We need a removable cover for the open end of a robot joint. It keeps coolant mist and chips (IP54) off the electronics and takes knocks, but no working load.

Datum: the joint axis is Z, zero where the arm's branch axis (X) crosses it.
- The housing's rim is a slanted plane. It crosses Z at 45 mm and rises 13° toward the branch. Outside radius 58 mm, bore radius 54 mm.
- A foam gasket, 2 mm thick when free, covers radius 53.9 to 58 mm on that rim and should be squeezed by a third.
- Four pillars with M3 threads end at z = 74 mm, on a 50 mm radius at 45°, 135°, 225° and 315°.
- Keep radius 45 mm clear up to z = 72 mm for boards and plugs.

The cover must find its own centre on the housing. Service staff take it off often. 4,500 a year.

At 4,500 a year a mould pays, and PC-ABS takes knocks. Everything draws along Z: the outside has 1.3° of draft, the wall is 2.4 mm and the roof 3.4 mm.

The plain wall would give the gasket a land only about 2.4 mm wide. A bead along the slanted rim widens it to about 4.2 mm, which covers nearly all of the 4.1 mm gasket. The rim stops 1.35 mm above the housing when the cap sits on its pillars, so the pillars set the squeeze, not the screw torque.

Six ribs, 2 mm thick at the roof and thinner toward their ends, reach 4 mm past the gasket into the 108 mm bore. They bring the cap to within about 0.6 mm of centre. The 3.4 mm holes leave the M3 screws only 0.2 mm each way, so the cap may need a nudge before the screws start; they then set its final place. As drawn, then, the cap doesn't find its own centre well enough. Two opposite screw bosses must reach 2 mm further down, to z = 72 mm, each with a 6.6 mm socket round its pillar and a 1 mm chamfer at the mouth. The pillars are hexagons, 5.5 mm across flats and 6.35 mm across corners, so the mouth catches them up to 1.1 mm off centre and the socket brings the holes to within about 0.13 mm.

Under each screw the roof thickens down to the pillar. A pocket 3.2 mm deep sinks the screw head and leaves 2.8 mm to clamp. The top has grooves 1.4 mm deep, which leave 2 mm of roof, with a plain field in the middle.

The part in FreeCAD (millimetres):

```python
"""Large cap."""

import math
import FreeCAD as App
import Part
from FreeCAD import Vector

CLEAR = {2: 2.4, 2.5: 2.9, 3: 3.4, 4: 4.5, 5: 5.5, 6: 6.6, 8: 9, 10: 11}

r, wall = 58, 4
rim, rim_slope = 45, 13
top, cap_r, cap_wall, cap_roof, cap_edge, bead_h = 80, 56, 2.4, 3.4, 3, 3.5
cap_angles, cap_pocket, pocket_d = (45, 135, 225, 315), 3.2, 8.6
# module face: screw ring
bolt_r = 50
# bosses for the cap's posts
boss, post, post_screw = 34, 40, 3

GASKET_GAP = 1.35
CAP_DRAFT = 1.3
RIB_PITCH = 7
RIB_GROOVE = 3.8
RIB_DEPTH = 1.4
GROOVES = 14
CAP_FIELD, CAP_LAND = (2 * RIB_PITCH, 64), 1.5  # the plain field amid the ribs, and the rim round each screw
CAP_TABS, TAB, TAB_REACH = 6, (3, 2), 4  # ribs in the cap that reach past the gasket into the housing
Z = Vector(0, 0, 1)


def tan(degrees):
    return math.tan(math.radians(degrees))


def polar(r, degrees):
    return r * math.cos(math.radians(degrees)), r * math.sin(math.radians(degrees))


def on_top(points, z):
    return [Vector(x, y, z) for x, y in points]


def section(*corners):
    """Half section about Z through (r, z) corners; a third number chamfers the corner."""
    places = [Vector(corner[0], 0, corner[1]) for corner in corners]
    points = []
    for k, corner in enumerate(corners):
        here = places[k]
        if len(corner) > 2:
            for side in (places[k - 1], places[(k + 1) % len(places)]):
                points.append(here + (side - here).normalize() * corner[2])
        else:
            points.append(here)
    return Part.Face(Part.makePolygon(points + points[:1]))


def cones(places, r1, r2, height):
    return [Part.makeCone(r1, r2, height, place) for place in places]


def slanted(z, slope):
    return App.Placement(Vector(0, 0, z), App.Rotation(Vector(0, 1, 0), -slope))


def above_rim(offset=0):
    """Block that fills the space above the cap's slanted rim."""
    plane = slanted(rim, rim_slope) * App.Placement(Vector(0, 0, GASKET_GAP + offset), App.Rotation())
    return Part.makeBox(200, 200, 200, Vector(-100, -100, 0)).transformed(plane.toMatrix())


def rib(width, reach, angle):
    x, y, z = r - wall - 0.1 - TAB[0], TAB[1] / 2, roof + 0.2
    wires = []
    for depth in (0, top):
        d = depth * tan(0.6)
        x1, x2, y1 = x + d, x + width - d, y - d
        corners = [(x1, -y1), (x2, -y1), (x2, y1), (x1, y1), (x1, -y1)]
        wires.append(Part.makePolygon(on_top(corners, z - depth)))
    body = Part.makeLoft(wires, True, True).rotated(Vector(0, 0, 0), Z, angle)
    return body.common(above_rim(-reach))


cap_screws = [polar(bolt_r, angle) for angle in cap_angles]
taper, inner, roof, well = top * tan(CAP_DRAFT), cap_r - cap_wall, top - cap_roof, boss + post

cap = Part.makeCone(cap_r + taper, cap_r, top)
cap = cap.makeFillet(cap_edge, [e for e in cap.Edges if e.BoundBox.ZMin > top - 1])

# along the slanted rim
bead = Part.makeCone(r + 1, r + 1 - top * tan(0.6), top).cut(above_rim(bead_h))
bead = bead.makeFillet(1, [e for e in bead.Edges if e.BoundBox.ZMin > 1])
cap = cap.fuse(bead).removeSplitter().common(above_rim())

hollow = section((0, 0), (inner + taper, 0), (inner, roof, 1), (0, roof)).revolve(Vector(0, 0, 0), Z, 360)
hollow = hollow.cut(cones(on_top(cap_screws, well), pocket_d / 2 + 1.3, pocket_d / 2 + 1.6, 8))
cap = cap.cut(hollow).removeSplitter()

# ribs on the wall, and their ends, which centre cap and gasket
for width, reach in ((TAB[0] + 1.5, 0), (TAB[0], GASKET_GAP + TAB_REACH)):
    ribs = [rib(width, reach, (k + 0.5) * 360 / CAP_TABS) for k in range(CAP_TABS)]
    cap = cap.fuse(ribs).removeSplitter()

# grooves between the ribs
grooves = []
for k in range(GROOVES):
    x = RIB_PITCH * (k - (GROOVES - 1) / 2)
    wide = RIB_GROOVE / 2
    narrow = wide - RIB_DEPTH / tan(70)
    corners = [(x - wide, top), (x - narrow, top - RIB_DEPTH), (x + narrow, top - RIB_DEPTH), (x + wide, top), (x - wide, top)]
    profile = Part.Face(Part.makePolygon([Vector(px, -r, pz) for px, pz in corners]))
    grooves.append(profile.extrude(Vector(0, 2 * r, 0)))
grooves = Part.makeCompound(grooves)
grooves = grooves.common(Part.makeCone(cap_r - cap_edge - 1.5, cap_r - cap_edge - 0.2, 2, Vector(0, 0, top - 2)))
grooves = grooves.cut(Part.makeBox(CAP_FIELD[0], CAP_FIELD[1], 2, Vector(-CAP_FIELD[0] / 2, -CAP_FIELD[1] / 2, top - 2)))
grooves = grooves.cut(cones(on_top(cap_screws, top - 2), pocket_d / 2 + CAP_LAND + 0.5, pocket_d / 2 + CAP_LAND, 2))
cap = cap.cut(grooves)

cap = cap.cut(cones(on_top(cap_screws, top - cap_pocket), pocket_d / 2, pocket_d / 2 + 0.2, cap_pocket))
cap = cap.cut([Part.makeCylinder(CLEAR[post_screw] / 2, top - well, place) for place in on_top(cap_screws, well)])

result = cap.removeSplitter()
Part.show(result)
```
